Garden shears have a soft two-layer grip in the customer's colours, and this is the yellow inner layer for one handle. A black outer layer 0.7 mm thick goes over it, but a yellow band must stay visible at the top.

- Datum: tool pivot; handle mid-plane at z = -4.
- The aluminium shank measures 16.8 × 15 mm (width × thickness) at (14.7, -54.6), 9.8 × 12.8 at (12.2, -88) and 10.5 × 11.6 at (9.8, -122). It ends near y = -137 with a 2.5 mm hole in its end.
- Above the shank the handle widens into a head 15 mm thick. At the mid-plane the head's lower edge runs from (6.3, -51.8) to (23.5, -54.5), so the upper part of the yellow band lies round it.
- The shank's two faces square to z have a lengthwise groove each, about 3 mm wide for most of its length, down to a 3.5 mm web. A 2 mm hole pierces the web at (14.7, -54.9).
- The black layer ends at y = -54.6, on a line slanting 9°.
- A 400 N squeeze must not shift the layer on the shank.
- Service: -20 to 60 °C, wet hands. Yearly need: 200,000.

A soft layer on a smooth metal shank tends to creep, so this one is keyed mechanically. It is TPE moulded over the casting: it fills both grooves, and the two sides join through the 2 mm hole in the web. It can then neither slide off nor turn.

Over the shank it is 0.8 mm thick, which gives the black layer an even base. At the shank's end it is 2.5 mm thick, where the tip needs cushioning.

The yellow band is a collar 3.2 mm high above the black layer's edge. It continues the grip's flare, is rounded at the top and lies 0.3 mm below the finished black surface. That small step gives the second mould a clean line to close on.

A pin in the shank's 2.5 mm end hole holds it central while the layer is moulded, and leaves a hole of that size through the tip.

The part in FreeCAD (millimetres):

```python
"""Hook liner."""

import FreeCAD as App
import Part
from FreeCAD import Vector
from math import degrees, radians, sin, tan

MID, HALF, DRAFT = -4, 7.5, 3
FLANK = [(0, 0), (0.37, 0.11), (0.72, 0.36)]  # share of the height, and of the way in
CHAMFER = [FLANK[-1], (0.88, 0.65), (1, 1)]
HOOK_RIM = [(6.3, -51.8, 2), (23.5, -54.5, 1.5), (25.5, -51, 4), (35.3, -45.8, 2.5),
            (35.3, -38.5, 8), (26, -21, 6), (11.5, -16.3, 3), (7, -18.8, 1)]
HOOK_FACE = [(9.3, -51.7, 1), (21.2, -53.6, 1), (23.3, -50, 4), (33.2, -44.7, 1.5),
             (32.7, -38.5, 6), (24.7, -22.5, 5), (12, -17.2, 2), (9.8, -18.4, 0.8)]
WEB, WEB_HOLE = 3.5, 2  # between the grooves that core a shank; the liner passes through it at the top
HOOK_GROOVE = [(12.3, -52.3, 2), (11.1, -75, 90), (10.5, -103, 90), (7.5, -128, 1.2),
               (10.4, -128.4, 1.2), (13.3, -103, 90), (13.9, -75, 90), (16.9, -53, 2)]
GRIP_T, LINER_T, COLLAR_H, COLLAR_STEP, TIP_L, SECTIONS = 0.7, 0.8, 3.2, 0.3, 10, 44
CENTRE_D, CENTRE_L, SHANK_SHORT = 2.5, 3, 3.5  # the hole in the shank's end by which the moulds centre it
SLANT = 9
GRIP = [(14.7, -54.6, 19.8, 18, 0.93), (13.1, -65, 15, 17, 0.85), (12.5, -76, 13.4, 16.4, 0.78), (12.2, -88, 12.8, 15.8, 0.75),
        (12, -100, 13, 15.2, 0.7), (11.2, -111, 13.5, 15, 0.7), (9.8, -122, 13.5, 14.6, 0.7), (8.3, -131.5, 12.6, 14.2, 0.7),
        (7.4, -140.2, 12, 14, 0.7)]  # x, y, width, thickness and fullness

middle = Part.BSplineCurve()
middle.interpolate([Vector(x, y, full) for x, y, _, _, full in GRIP])
sizes = Part.BSplineCurve()
sizes.interpolate([Vector(width / 10, y, thickness / 10) for _, y, width, thickness, _ in GRIP])


def position_at(curve, share):
    """The point at a share of a curve's length."""
    return curve.value(curve.parameterAtDistance(share * curve.length()))


def loft(sections):
    """The smooth solid through closed sections."""
    return Part.makeLoft(sections, True, False, False, 8)


def rounded(corners, z):
    """The closed line through corners at a height, each rounded to its radius."""
    arcs = []
    for before, corner, after in zip(corners[-1:] + corners[:-1], corners, corners[1:] + corners[:1]):
        point, radius = Vector(corner[0], corner[1], z), corner[2]
        back = (Vector(before[0], before[1], z) - point).normalize()
        on = (Vector(after[0], after[1], z) - point).normalize()
        half = back.getAngle(on) / 2
        arcs.append((
            point + back * (radius / tan(half)),
            point + (back + on).normalize() * (radius / sin(half) - radius),
            point + on * (radius / tan(half)),
        ))
    edges = []
    last = arcs[-1][2]
    for start, through, end in arcs:
        edges.append(Part.LineSegment(last, start).toShape())
        edges.append(Part.Arc(start, through, end).toShape())
        last = end
    return Part.Wire(edges)


def head(rim, face, shoulder):
    """A handle's head: a flank and a broad shoulder, lofted from the rim to the face and mirrored about the parting."""
    def level(height, share):
        corners = [[a + (b - a) * share for a, b in zip(p, q)] for p, q in zip(rim, face)]
        return rounded(corners, MID + HALF * height)

    flank, top = (loft([level(*step) for step in steps]) for steps in (FLANK, shoulder))
    front = flank.fuse(top)
    return front.fuse(front.mirror(Vector(0, 0, MID), Vector(0, 0, 1)))


def section(x, y, slant, width, thickness, full):
    """A grip's rounded section, with draft to both sides of the parting."""
    a, h = width / 2, thickness / 2
    quarter = [(a, 0), (a - full * h * tan(radians(DRAFT)), full * h), (full * a, h), (0, h)]
    edges = []
    for u, v in ((1, 1), (-1, 1), (-1, -1), (1, -1)):
        curve = Part.BezierCurve()
        curve.setPoles([Vector(u * p, 0, v * q) for p, q in quarter[::u * v]])
        edges.append(curve.toShape())
    wire = Part.Wire(edges)
    wire.Placement = App.Placement(Vector(x, y, MID), App.Rotation(Vector(0, 0, 1), -slant))
    return wire


def sleeve(inset, short, point, above):
    """The solid of a grip, less an inset all round; it runs on into what lies above it."""
    length = middle.length()
    start, end = -above, length - short
    sections = []
    for k in range(SECTIONS + 1):
        down = start + (end - start) * k / SECTIONS
        t = max(down, 0) / length
        x, y, full = position_at(middle, t)
        size = position_at(sizes, t) * 10
        taper = 1 - point * max(0, 1 - (end - down) / (TIP_L - short)) ** 2
        lean = SLANT * min(1, 3 * (1 - k / SECTIONS))  # fades out toward the tip
        sections.append(section(x, y - min(down, 0), lean, (size.x - 2 * inset) * taper, (size.z - 2 * inset) * taper, full))
    return loft(sections)


def centre():
    """The hole in the middle of the shank's end, out through the grip's tip."""
    end, tip = position_at(middle, 1 - SHANK_SHORT / middle.length()), position_at(middle, 1)
    return Part.makeCylinder(
        CENTRE_D / 2, CENTRE_L + TIP_L,
        Vector((end.x + tip.x) / 2, end.y + CENTRE_L, MID), Vector(0, -1, 0),
    )


def collar():
    """The band of the liner that stands out above the grip, carries on its flare, and is rounded at the top."""
    first, second = GRIP[:2]
    sections = []
    for share, inset in ((0, COLLAR_STEP), (0.4, COLLAR_STEP), (0.75, COLLAR_STEP + 0.1), (1, COLLAR_STEP + 0.5)):
        x, y, width, thickness, _ = (a + (a - b) * share * COLLAR_H / (first[1] - second[1]) for a, b in zip(first, second))
        sections.append(section(x, y, SLANT, width - 2 * inset, thickness - 2 * inset, first[-1]))
    return loft(sections)


def shank_groove():
    """The groove in the front of the shank, widening outward by the draft, with a rounded floor."""
    floor, rise = MID + WEB / 2, HALF + 1 - WEB / 2
    outline = rounded(HOOK_GROOVE, floor)
    walls = []
    for edge in outline.Edges:
        first, last = edge.ParameterRange
        start = edge.valueAt(first)
        outward = edge.tangentAt(first).cross(Vector(0, 0, 1))
        side = Part.LineSegment(start, start + outward * (rise * tan(radians(DRAFT))) + Vector(0, 0, rise)).toShape()
        if isinstance(edge.Curve, Part.Circle):
            walls.append(side.revolve(edge.Curve.Center, edge.Curve.Axis, degrees(last - first)))
        else:
            walls.append(side.extrude(edge.valueAt(last) - start))
    mouth = Part.Wire([
        edge for wall in walls for edge in wall.Edges
        if all(vertex.Z > floor + rise / 2 for vertex in edge.Vertexes)
    ])
    skin = Part.makeCompound(walls + [Part.Face(outline), Part.Face(mouth)])
    skin.sewShape()
    groove = Part.Solid(skin.Shells[0])
    return groove.makeFillet(0.8, [edge for edge in groove.Edges if edge.BoundBox.ZMax < floor + 0.1])


def hook_casting():
    """The outside of the whole head, and the shank, cored by a groove from each side."""
    groove = shank_groove()
    x, y = GRIP[0][:2]
    web_hole = Part.makeCylinder(WEB_HOLE / 2, 2 * WEB, Vector(x, y - 0.3, MID - WEB))
    return (
        head(HOOK_RIM, HOOK_FACE, CHAMFER)
        .fuse(sleeve(GRIP_T + LINER_T, SHANK_SHORT, 0.45, COLLAR_H - 0.4))
        .cut(groove)
        .cut(groove.mirror(Vector(0, 0, MID), Vector(0, 0, 1)))
        .cut(web_hole)
    )


result = (
    sleeve(GRIP_T, 1, 0.7, 1)
    .fuse(collar())
    .cut(hook_casting())
    .cut(centre())
    .removeSplitter()
)
Part.show(result)
```
